Please design the piston for a spring balancer. It sits on the end of a pull rod and squeezes two nested compression springs as the rod is drawn out by up to 158 mm.

Take the springs' end plane as zero, positive away from them. The outer spring is 116 mm outside and 84 inside, the inner one 80 and 58. The rod is 38 mm thick with an M20 thread in its end. The barrel's bore is 120 mm. A plastic guide ring, 118.9 mm outside, 110.92 inside and 20 mm long, must ride on the piston and stay there. At its closest, the barrel's cover stands at 29 mm, with a recess 60 mm wide and 22 mm deep in its middle.

The springs push with up to about 12 kN. The balancer is greased for life. 600 a year.

The piston passes 12 kN from a spring seat about 100 mm across to one central screw, so it is a thick disc: 25 mm, which stays 4 mm short of the cover. An M20 screw goes through its floor into the rod, and the head runs into the cover's recess.

On the spring side, a 56 mm spigot 15 mm long centres the inner spring with 1 mm of room. The same spigot is bored to 38.1 mm and takes the rod's end, which keeps the disc square to the rod.

The guide ring presses onto a 111 mm seat, 0.08 mm over its bore. A 4 mm lip of 118.5 mm holds it on one side, and the outer spring, wider than the seat, on the other. The lip is smaller than the ring, so steel stays off the barrel.

All of it is round, so it is turned from C45, which is ample for these stresses.

The model, in FreeCAD:

```python
"""Piston."""

import FreeCAD as App
import Part
from FreeCAD import Vector

CLEARANCE = {3: 3.4, 4: 4.5, 5: 5.5, 6: 6.6, 8: 9, 10: 11, 12: 13.5, 16: 17.5, 20: 22}
LEAD_IN = 0.8
BALANCER_BORE = 120
PISTON_THICK = 25
PISTON_ROD = 38
SPRING_GUIDE = 56


def revolved(section):
    points = [Vector(r, 0, z) for r, z in section]
    face = Part.Face(Part.makePolygon(points + points[:1]))
    return face.revolve(Vector(0, 0, 0), Vector(0, 0, 1), 360)


PISTON_D = BALANCER_BORE - 9

guide_r = SPRING_GUIDE / 2
piston_r = PISTON_D / 2
rim_r = (BALANCER_BORE - 1.5) / 2
rod_r = (PISTON_ROD + 0.1) / 2
bolt_r = CLEARANCE[20] / 2

# The section of the turned piece as (r, z) corners, its outer corners broken.
PISTON = [
    # spring guide
    (guide_r - LEAD_IN, -15),
    (guide_r, -15 + LEAD_IN),
    (guide_r, 0),
    # piston body
    (piston_r - LEAD_IN, 0),
    (piston_r, LEAD_IN),
    (piston_r, PISTON_THICK - 4),
    # rim
    (rim_r - LEAD_IN, PISTON_THICK - 4),
    (rim_r, PISTON_THICK - 4 + LEAD_IN),
    (rim_r, PISTON_THICK - LEAD_IN),
    (rim_r - LEAD_IN, PISTON_THICK),
    # bolt hole
    (bolt_r + LEAD_IN, PISTON_THICK),
    (bolt_r, PISTON_THICK - LEAD_IN),
    (bolt_r, LEAD_IN),
    (bolt_r + LEAD_IN, 0),
    # rod socket
    (rod_r, 0),
    (rod_r, -15 + LEAD_IN),
    (rod_r + LEAD_IN, -15),
]


def make_piston():
    return revolved(PISTON)


result = make_piston()
Part.show(result)
```
